If a linear axis overruns its limit switch, its carriage must land on something soft before metal meets metal.

- The part sits on the bearing seat at the motor end, in a round recess 37.2 mm across and 2.5 mm deep, and must stay there without glue.
- A 20 mm ball screw turns through its middle.
- The carriage should touch it 12 mm from the seat's face. Metal meets metal 4 mm later.
- The carriage's striking face has a 24 mm hole for the screw and lies in a notch 52 mm wide.
- The blow reaches about 3,000 N.
- Some grease and dust; 5 to 40 °C.
- Needed: 600 a year.

The part has to give up to 4 mm and recover, in grease. Polyurethane does both and comes as tube, so a ring is simply cut to length; a mould would not pay for so plain a shape.

The length is 14.5 mm: 2.5 in the recess and 12 standing out. Full squeeze is then 4 / 12, a third of the free height.

It is 38 mm across, 0.8 more than the recess, so it is pressed in and holds itself. The notch leaves 7 mm at each side for it to bulge. The 22 mm bore clears the turning screw by 1 mm all round as cut, but by only about 0.5 mm in the recess, where the press narrows it. Under a full blow the ring bulges inwards too and can rub on the screw, which at 10 mm lead makes 0.4 of a turn in those 4 mm; whether the bore suffers is to be tested.

The carriage touches it between 24 and 38 mm across, 680 mm², so 3,000 N gives about 4.4 MPa. How much of the blow it absorbs is to be tested.

The part in OpenSCAD (millimetres):

```openscad
// Large damping ring. z = 0 is the end on the recess's floor, 2.5 below the seat's face.

$fn = 96;

large_ring = [38, 14.5];
ring_bore = 22;
eps = 0.01;

across = large_ring[0];
long = large_ring[1];

difference() {
    cylinder(d = across, h = long);
    translate([0, 0, -eps])
        cylinder(d = ring_bore, h = long + 2 * eps);
}
```
